The first shaft of a reducer takes a motor's torque from a coupling and passes it to a helical gear. It turns at 940 rpm, reverses often, and sees 38 N m at a start.

Put zero midway between its two 6204 bearings (20 x 47 x 14), whose inner sides are at -50 and +50 mm. The gear it drives has 55 teeth, normal module 1.5, right-hand, and lies from 20 to 44 mm. The axes are 56 mm apart, and this stage must reduce by about 3.06.

On the plus side a lip seal for a 20 mm shaft stands from 73 to 80 mm. The coupling hub follows from 100 to 135 mm, with a 19 mm bore and a 6 x 6 key. Oil bath inside. 120 a year.

A ratio of 3.06 against 55 teeth gives 18 teeth. On 56 mm centres they need a helix of 12.1°, left-hand. The root is then only 24 mm across, too thin to bore for a 20 mm shaft, so pinion and shaft are one piece.

The pinion runs from 16 to 50 mm and overlaps the gear on both sides. Its end face is also the shoulder for one bearing; a 26 mm collar is the other. Between them a 22 mm neck lies below the tooth root, so the hob can run out.

At 38 N m the teeth carry 2.75 kN on 24 mm of face, roughly 230 MPa at the root. 16MnCr5, case-hardened and ground, takes that and resists wear.

Past the bearing the shaft stays at 20 mm through the seal, then steps to 19 mm for the hub. The keyway is 28 mm long and 3.5 mm deep.

The model, in build123d:

```python
"""Input shaft."""

import math
from build123d import *

DRIVE_SEAT_D = 80.8
LAND_D = 100
TIGHT = 0.02
SNUG = 0.01
LEAD_IN = 1
KEY_W = 22
CENTRES = (113, 76, 56)  # axle to third shaft, to second shaft, to input shaft
MODULES, WHEEL_TEETH, PINION_TEETH, BACKLASH = (3, 2, 1.5), (57, 53, 55), (17, 17, 18), 0.1  # the third shaft's pinion and gear have one lead, so their thrusts cancel
PINION_FACES = ((-6, 47), (-46, -8), (16, 50))
HANDS = (1, -1, 1)
HELIX = [math.degrees(math.acos(m * (z1 + z2) / (2 * a))) for m, z1, z2, a in zip(MODULES, WHEEL_TEETH, PINION_TEETH, CENTRES)]
CASE_ROOM = 50
CASE_BEARINGS = ((LAND_D, 125, 13), (30, 62, 16), (20, 47, 14), (20, 47, 14))  # 61820, NJ206, 6204, 6204
JOURNAL_FITS = (SNUG, TIGHT, SNUG, SNUG)
GEAR_HUBS = ((DRIVE_SEAT_D, 104, -CASE_ROOM, CASE_ROOM), (36, 50, -CASE_ROOM, -10), (24, 37, 18, CASE_ROOM))  # bore, hub, from, to
GEAR_KEYS = ((KEY_W, 9, 110, 6), (10, 8, 36, 5), (8, 7, 25, 4))  # DIN 6885 A, the first of the low form: width, height, length, depth in the shaft
THIRD_COLLARS, SECOND_COLLARS, INPUT_COLLAR, INPUT_NECK, INPUT_BODY = (43, 38), (26, 31), 26, -4, 22
COUPLING_AT = 100
COUPLING_HUB = 35
INPUT_END_D = 19
INPUT_KEY = (6, 6, 28, 3.5)


def polar(r, angle, x=0):
    return x + r * math.cos(math.radians(angle)), r * math.sin(math.radians(angle))


def section(*corners):
    """Half the section of a round piece, from (diameter, z) corners."""
    with BuildSketch(Plane.XZ) as half:
        Polygon(*[(d / 2, z) for d, z in corners], align=None)
    return half.sketch


def steps(start, *lengths):
    """Half the section of a shaft, from (diameter, up to z) steps."""
    starts = [start] + [z for _, z in lengths]
    return section((0, start), *[corner for (d, z), z0 in zip(lengths, starts) for corner in ((d, z0), (d, z))], (0, starts[-1]))


def rims(builder, *circles):
    """The circular edges with these (diameter, z)."""
    return [e for e in builder.edges().filter_by(GeomType.CIRCLE) if any(abs(2 * e.radius - d) < 0.005 and abs(e.arc_center.Z - z) < 0.005 for d, z in circles)]


def keyway(shaft_d, width, length, depth, z):
    """A closed keyway on the +x side of a shaft."""
    with BuildPart() as slot:
        with BuildSketch(Plane.YZ.offset(shaft_d / 2 - depth)):
            with Locations((0, z)):
                SlotOverall(length, width, rotation=90)
        extrude(amount=shaft_d / 2)
    return slot.part


def pitch_r(stage, count):
    return MODULES[stage] * count / 2 / math.cos(math.radians(HELIX[stage]))


def twist(stage, count, length):
    """Degrees by which a right-handed tooth turns over this length."""
    return math.degrees(length * math.tan(math.radians(HELIX[stage])) / pitch_r(stage, count))


def teeth(stage, count, face, hand):
    """Helical involute teeth, 20 degrees; at the lower face one tooth stands on +x."""
    m, r = MODULES[stage], pitch_r(stage, count)
    pressure = math.atan(math.tan(math.radians(20)) / math.cos(math.radians(HELIX[stage])))
    base, root, tip = r * math.cos(pressure), r - 1.25 * m, r + m
    involute = lambda a: math.tan(a) - a
    half = lambda at: math.degrees(math.pi / 2 / count - BACKLASH / 2 / r + involute(pressure) - involute(math.acos(min(base / at, 1))))
    radii = [max(base, root) + (tip - max(base, root)) * f for f in (0, 0.1, 0.35, 0.65, 1)]
    with BuildLine(Plane.XY.offset(face[0])) as tooth:
        for side in (-1, 1):
            Spline([polar(at, side * half(at)) for at in radii])
            if root < base:
                Line(polar(root, side * half(base)), polar(base, side * half(base)))
        ThreePointArc(polar(tip, -half(tip)), (tip, 0), polar(tip, half(tip)))
        ThreePointArc(polar(root, half(root)), polar(root, 180 / count), polar(root, 360 / count - half(root)))
    outline = Face(Wire([edge.rotate(Axis.Z, 360 * n / count) for n in range(count) for edge in tooth.edges()]))
    width = face[1] - face[0]
    return Solid.extrude_linear_with_rotation(outline, (0, 0, face[0]), (0, 0, width), hand * twist(stage, count, width))


def hub_middle(stage):
    return sum(GEAR_HUBS[stage][2:]) / 2


def pinion_blank(stage):
    """A pinion shaft without its teeth, drawn just under their root diameter; the real blank is turned to the tip diameter, then hobbed."""
    journal, _, width = CASE_BEARINGS[stage + 1]
    journal, end, (low, high) = journal + JOURNAL_FITS[stage + 1], CASE_ROOM + width, PINION_FACES[stage]
    core = 2 * pitch_r(stage, PINION_TEETH[stage]) - 2.6 * MODULES[stage]
    shape = ([(GEAR_HUBS[1][0] + TIGHT, GEAR_HUBS[1][3]), (THIRD_COLLARS[0], low), (core, high), (THIRD_COLLARS[1], CASE_ROOM), (journal, end)],
             [(SECOND_COLLARS[0], low), (core, high), (SECOND_COLLARS[1], GEAR_HUBS[2][2]), (GEAR_HUBS[2][0] + TIGHT, CASE_ROOM), (journal, end)],
             [(INPUT_COLLAR, INPUT_NECK), (INPUT_BODY, low), (core, high), (journal, COUPLING_AT), (INPUT_END_D + TIGHT, COUPLING_AT + COUPLING_HUB)])[stage]
    with BuildPart() as shaft:
        revolve(steps(-end, (journal, -CASE_ROOM), *shape), Axis.Z)
        chamfer(rims(shaft, (journal, -end), shape[-1]), LEAD_IN)
    return shaft.part


def pinion_keyway(stage):
    """Shaft diameter, width, length, depth and place of a pinion shaft's keyway."""
    (width, _, length, depth), d, z = (GEAR_KEYS[stage + 1], GEAR_HUBS[stage + 1][0], hub_middle(stage + 1)) if stage < 2 else (INPUT_KEY, INPUT_END_D, COUPLING_AT + COUPLING_HUB / 2)
    return d, width, length, depth, z


stage = 2

with BuildPart() as shaft:
    add(pinion_blank(stage))
    add(keyway(*pinion_keyway(stage)), mode=Mode.SUBTRACT)
    add(teeth(stage, PINION_TEETH[stage], PINION_FACES[stage], -HANDS[stage]))

result = shaft.part
```
